The turning part of a robot arm has a small cable bay with an opening in its side. It needs a lid that keeps out grinding dust and lets two motor leads through.

From the opening's centre: the opening is 78 × 48 mm with 10 mm corners. Round it is a milled flat face of at least 110 × 72 mm, with four M5 threads at x ±47, y ±27. A soft foam seal lies between, 1 mm thick when squeezed.

Each lead passes through a bought split grommet. It needs a 30 mm round hole in a wall of up to 2.2 mm, its collar is 36.2 mm across, and its barbed neck is 31.6 mm across behind the wall. The leads' plugs, 28 mm in diameter, must pass the holes. The lid carries no load but the drag of the leads. The technician removes it to reach the clamp inside. 600 a year.

A flat plate is enough here, since the foam needs little pressure and the leads pull lightly. I use 2 mm S235: it suits the grommets' 2.2 mm neck and stays flat between screws 94 and 54 mm apart.

The plate is 108 × 68 mm with 6 mm corners, so it stays inside the milled face and covers 15 and 10 mm of rim round the opening for the foam.

The two 30 mm holes lie side by side, 40 mm apart. Their collars then clear each other by 3.8 mm, and 10 mm of steel is left between the holes. The barbed necks reach 35.8 mm from the middle, inside the opening's 39. The screw holes are 5.5 mm.

Laser cutting needs no tool at this volume. The plate is tumbled, which takes the sharpness off its edges, and then painted.

The model, in build123d:

```python
"""Bay lid."""

import math
from dataclasses import dataclass
from build123d import *

PITCH = {3: 0.5, 4: 0.7, 5: 0.8, 6: 1.0, 8: 1.25, 10: 1.5, 12: 1.75, 16: 2.0}
CLEARANCE = {3: 3.4, 4: 4.5, 5: 5.5, 6: 6.6, 8: 9, 10: 11, 12: 13.5, 16: 18}
COUNTERBORE = {3: 6.5, 4: 8, 5: 10, 6: 11, 8: 14.5, 10: 17.5, 12: 20, 16: 34}
DRILL_POINT = 140
LEAD_IN = 0.5
REAMING = 0.2
REAMER_SHORT = 0.6


def polar(radius, angle):
    return radius * math.cos(math.radians(angle)), radius * math.sin(math.radians(angle))


def corners(wide, high):
    return (wide / 2, high / 2), (-wide / 2, high / 2), (-wide / 2, -high / 2), (wide / 2, -high / 2)


def oblong(x0, x1, y0, y1, r):
    """The corner circles of a rounded rectangle."""
    return (x1 - r, y1 - r, r), (x0 + r, y1 - r, r), (x0 + r, y0 + r, r), (x1 - r, y0 + r, r)


@dataclass
class Holes:
    """Drilled holes under a plane. thread: tapped depth; spot: a flat seat cut down to the plane from `above`."""
    plane: Plane
    points: tuple
    d: float
    depth: float
    thread: float = 0
    pitch: float = 0
    spot: float = 0
    above: float = 0
    reamed: bool = False
    broken: bool = False  # a countersink takes 0.3 off its mouth; not modelled

    @property
    def drill(self):
        size = round(self.d - self.pitch - REAMING * self.reamed + 0.001, 1)
        return math.floor(2 * size) / 2 if size > 13 else size


@dataclass
class Bore:
    """A round seat under a plane. cored: the hole that is there before; fit: a register with a lead-in; back: it is entered from its far end;
    in_line: it is fine-bored from its far end, in one clamping with the seat opposite; ground: it is jig-ground with the other seats on its axis; position: the zone that its axis keeps to."""
    plane: Plane
    d: float
    depth: float
    cored: float = 0
    above: float = 0
    fit: bool = False
    back: bool = False
    in_line: bool = False
    ground: bool = False
    position: float = 0


@dataclass
class Flat:
    """A face cut down to a plane from `above`. With a corner radius it is a pocket between walls."""
    plane: Plane
    wide: float
    high: float
    above: float
    corner: float = 0


@dataclass
class Groove:
    """A face groove under a plane, whose outer wall backs the O-ring of this bore."""
    plane: Plane
    bore: float


@dataclass
class LeadIn:
    """The chamfer at the mouth of a register that is bored from the other side."""
    plane: Plane
    d: float


@dataclass(frozen=True)
class Key:
    """A parallel key to DIN 6885 A, and how deep shaft and hub are cut for it."""
    wide: int
    high: int
    long: int
    in_shaft: float
    in_hub: float


@dataclass
class Keyseat:
    """A closed keyseat under a plane, along its y."""
    plane: Plane
    key: Key


@dataclass(frozen=True)
class Bolts:
    """A pattern of cap screws. Its plane is the joint face and looks toward the heads, which bear `grip` above it."""
    points: tuple
    size: int
    length: int
    grip: float

    @property
    def thread(self):
        return math.ceil(self.length - self.grip + 1.5 * PITCH[self.size])

    def tapped(self, plane, through=0, **seat):
        pitch = PITCH[self.size]
        thread = through + 2.5 * pitch if through else self.thread
        return Holes(plane, self.points, self.size, thread + 2 * pitch, thread, pitch, **seat)

    def clear(self, plane, sunk=0, past=1):
        return Holes(plane.offset(self.grip), self.points, CLEARANCE[self.size], self.grip + past, spot=COUNTERBORE[self.size] if sunk else 0, above=sunk)

    def clear_from_joint(self, plane, past=1):
        return Holes(Plane(plane.origin, plane.x_dir, -plane.z_dir), tuple((x, -y) for x, y in self.points), CLEARANCE[self.size], self.grip + past)

    def seats(self, plane, sunk):
        return self.clear(plane, sunk, past=-self.grip)

    def places(self, joint):
        return [joint * Pos(x, y, self.grip) for x, y in self.points]


CORD, GROOVE_WIDE, GROOVE_DEEP = 2, 2.7, 1.5  # NBR O-rings, squeezed by a quarter
SHEET = 2
FOAM_FITTED = 1
LID_GRIP = SHEET + FOAM_FITTED
BAY_LID = oblong(-54, 54, -34, 34, 6)
BAY_BOLTS = Bolts(corners(94, 54), 5, 12, LID_GRIP)
BAY_GROMMETS = (-20, 0), (20, 0)  # to the J1 and J2 motors
GROMMET_HOLE = 30


def tangents(circles):
    """The straight runs of an outline that goes anticlockwise round circles (x, y, r); a negative radius is a hollow."""
    runs = []
    for (x0, y0, r0), (x1, y1, r1) in zip(circles, circles[1:] + circles[:1]):
        angle = math.atan2(y1 - y0, x1 - x0) - math.acos((r0 - r1) / math.hypot(x1 - x0, y1 - y0))
        nx, ny = math.cos(angle), math.sin(angle)
        runs.append(((x0 + r0 * nx, y0 + r0 * ny), (x1 + r1 * nx, y1 + r1 * ny), angle))
    return runs


def outline(circles, plane=Plane.XY):
    """A sketch of straight runs and arcs round circles."""
    runs = tangents(circles)
    with BuildSketch(plane) as sketch:
        with BuildLine():
            for (x, y, r), (_, arrive, before), (leave, end, after) in zip(circles, runs[-1:] + runs, runs):
                middle = before + ((after - before) % math.tau if r > 0 else -((before - after) % math.tau)) / 2
                ThreePointArc(arrive, (x + r * math.cos(middle), y + r * math.sin(middle)), leave)
                Line(leave, end)
        make_face()
    return sketch.sketch


def profile(points, plane=Plane.XY):
    """A sketch through corners (u, v) or (u, v, fillet radius)."""
    if sum(a[0] * b[1] - a[1] * b[0] for a, b in zip(points, [*points[1:], points[0]])) < 0:
        points = points[::-1]
    with BuildSketch(plane) as sketch:
        Polygon(*[p[:2] for p in points], align=None)
        for u, v, radius in (p for p in points if len(p) == 3):
            fillet(sketch.vertices().sort_by_distance((u, v, 0))[0], radius)
    return sketch.sketch


def turned(points, plane=Plane.XY, mode=Mode.ADD):
    """Revolves corners (radius, height) about a plane's normal."""
    revolve(profile(points, Plane(plane.origin, plane.x_dir, -plane.y_dir)), Axis(plane.origin, plane.z_dir), mode=mode)


def ring(outside, inside, low, high, plane=Plane.XY, mode=Mode.ADD):
    turned([(inside / 2, low), (outside / 2, low), (outside / 2, high), (inside / 2, high)], plane, mode)


def point_length(drill):
    return 0 if drill > 25 else drill / 2 / math.tan(math.radians(DRILL_POINT / 2))


def cutter(cut):
    """What one machined feature takes away, about its own origin."""
    with BuildPart() as tool:
        if isinstance(cut, Flat):
            with BuildSketch():
                RectangleRounded(cut.wide, cut.high, cut.corner) if cut.corner else Rectangle(cut.wide, cut.high)
            extrude(amount=cut.above + (0 if cut.corner else 1))
        elif isinstance(cut, Groove):
            ring(cut.bore + 2 * CORD, cut.bore + 2 * (CORD - GROOVE_WIDE), -GROOVE_DEEP, 0.1)
        elif isinstance(cut, LeadIn):
            turned([(0, -2 * LEAD_IN), (cut.d / 2 - LEAD_IN, -2 * LEAD_IN), (cut.d / 2 + 2 * LEAD_IN, LEAD_IN), (0, LEAD_IN)])
        elif isinstance(cut, Keyseat):
            with BuildSketch():
                SlotOverall(cut.key.long, cut.key.wide, rotation=90)
            extrude(amount=cut.key.in_shaft, both=True)
        elif isinstance(cut, Bore):
            r, top = cut.d / 2, cut.above + 0.1
            mouth = [(r, -LEAD_IN), (r + LEAD_IN + top, top)] if cut.fit and not cut.back else [(r, top)]
            turned([(0, -cut.depth), (r, -cut.depth), *mouth, (0, top)])
        else:
            if cut.depth:
                turned([(0, -cut.depth - point_length(cut.drill)), (cut.drill / 2, -cut.depth), (cut.drill / 2, 0), (0, 0)])
            if cut.thread:
                ring(cut.d, 0, -cut.thread, 0)
            if cut.reamed:
                ring(cut.d, 0, REAMER_SHORT - cut.depth, 0)
            if cut.spot:
                ring(cut.spot, 0, 0, cut.above + 1)
    return tool.part


def machine(*cuts):
    """Cuts faces, seats and holes into the part that is being built."""
    tools = []
    for cut in cuts:
        tool = cutter(cut).solid()
        tools += [tool.moved(cut.plane.location * Pos(x, y)) for x, y in getattr(cut, "points", ((0, 0),))]
    if tools:
        add(tools, mode=Mode.SUBTRACT)


@dataclass
class Blank:
    """A flat piece: its outline, round holes (x, y, d) and windows."""
    edge: tuple
    thick: float
    holes: list
    windows: tuple = ()


def holes_for(bolts, x=0, y=0, angle=0):
    cos, sin = polar(1, angle)
    return [(x + u * cos - v * sin, y + u * sin + v * cos, CLEARANCE[bolts.size]) for u, v in bolts.points]


BAY_LID_BLANK = Blank(BAY_LID, SHEET, holes_for(BAY_BOLTS) + [(*at, GROMMET_HOLE) for at in BAY_GROMMETS])
blank = BAY_LID_BLANK
cuts = ()

with BuildPart() as piece:
    with BuildSketch():
        add(outline(blank.edge))
        for window in blank.windows:
            add(outline(window), mode=Mode.SUBTRACT)
        for x, y, d in blank.holes:
            with Locations((x, y)):
                Circle(d / 2, mode=Mode.SUBTRACT)
    extrude(amount=blank.thick)
    machine(*cuts)

result = piece.part
```
